The axle stands still and carries the front wheel of a rubber track.

- Datum: the middle of the axle.
- Wheel bearings: two taper roller bearings of 30 mm bore, back to back, 62 mm over both, with a 1 mm shim outside each. Their inner rings slide on by hand.
- Retaining rings: DIN 471 for a 30 mm shaft (groove 28.6 x 1.6).
- Lip seals of 30 mm bore run from 34 to 42 mm each side.
- Supports: two sliding blocks, 15 mm thick, inner faces 86.5 mm apart, with reamed 25 mm bores. The axle must not turn in them.
- The blocks slide between steel walls 118 mm apart, with 0.75 mm of play on each side. A side load presses a block against its wall; the axle itself must not rub there.
- Worst load: 25 kN along the machine, 6.4 kN upward, and 4.6 kN sideways from the ground, 186 mm below the axis.
- Mud and water; 240 a year.

Side load matters here, not just track pull. It adds 4.6 x 186 / 101.5 = 8.4 kN at one block. With half of the other loads, that block carries about 17 kN.

I turn the axle from C45 and zinc plate it. The middle is 29.99 mm, so the bearings slide on, and the seals run on the same diameter. The ends step down to 25.04 mm and are pressed into the blocks. The step's shoulders set the blocks 86.5 mm apart. Their 0.5 mm chamfer starts at 29 mm, but the seals' lips want a lead-in from about 27.5 mm, or the edge may fold or cut them. At 30 degrees that would be 2.2 mm long, and only 1.25 mm lie between seal and block. So the seals are greased and pushed on over a thin steel sleeve, which slips over the axle's end, tapers from 27 up to 30.5 mm and covers the last 1 mm of the middle. It is drawn off before the block is pressed on.

The sharpest notch is the ring groove, 18.75 mm inside the block's middle: 17,000 x 18.75 / 2,300 = about 140 MPa before the notch's effect. Under the bearing's load centre, about 25 mm in, the full shaft sees 160 MPa.

The axle is 115.5 mm long, so each end lies 0.5 mm inside its block's outer face and can't rub the wall. One end has a centre hole for the tailstock, so that all seats can be turned in one set-up.

The model, in CadQuery:

```python
"""Idler axle."""

import math
import cadquery as cq

SEAT_GRIP = 0.02  # half the interference of the axle's ends in their blocks
AXLE_SLIP = 0.01  # comes off a standing axle under a bearing, g6
LEAD_IN = 0.5  # too short for the seals, which go on over a tapered sleeve
CENTRE_DEEP = 4  # 60 degree centre hole in the end of a shaft
TRACK_X = 275
FRAME_OUT = 340
OUTER_T = 6
FRAME_GAP = 2 * (FRAME_OUT - OUTER_T - TRACK_X)
B30306 = (30, 72, 20.75, 19, 16)
SHIM_30 = (30, 42, 1)
CLIP_30 = (28.6, 1.6, 1.5)
IDLER_SPAN = 62
SLIDE_T = 15
SLIDE_PLAY = 0.75
STUB_D = 25
SLIDE_IN = FRAME_GAP / 2 - SLIDE_PLAY - SLIDE_T


def rod(diameter, length):
    """A round bar about z, centred, with a lead-in at both ends."""
    return cq.Workplane("XY").cylinder(length, diameter / 2).faces("|Z").edges().chamfer(LEAD_IN)


def ring(bore, outside, height, z):
    return cq.Workplane("XY", origin=(0, 0, z)).circle(outside / 2).circle(bore / 2).extrude(height)


def centre_hole(z):
    return cq.Solid.makeCone(CENTRE_DEEP * math.tan(math.radians(30)), 0, CENTRE_DEEP, pnt=cq.Vector(0, 0, z), dir=cq.Vector(0, 0, -1))


half, clip, (groove, width, _) = SLIDE_IN + SLIDE_T - LEAD_IN, IDLER_SPAN / 2 + SHIM_30[2], CLIP_30
axle = rod(B30306[0] - AXLE_SLIP, 2 * SLIDE_IN).union(rod(STUB_D + 2 * SEAT_GRIP, 2 * half))
for z in (clip, -clip - width):
    axle = axle.cut(ring(groove, B30306[1], width, z))
axle = axle.cut(cq.Workplane(obj=centre_hole(half)))

result = axle
```
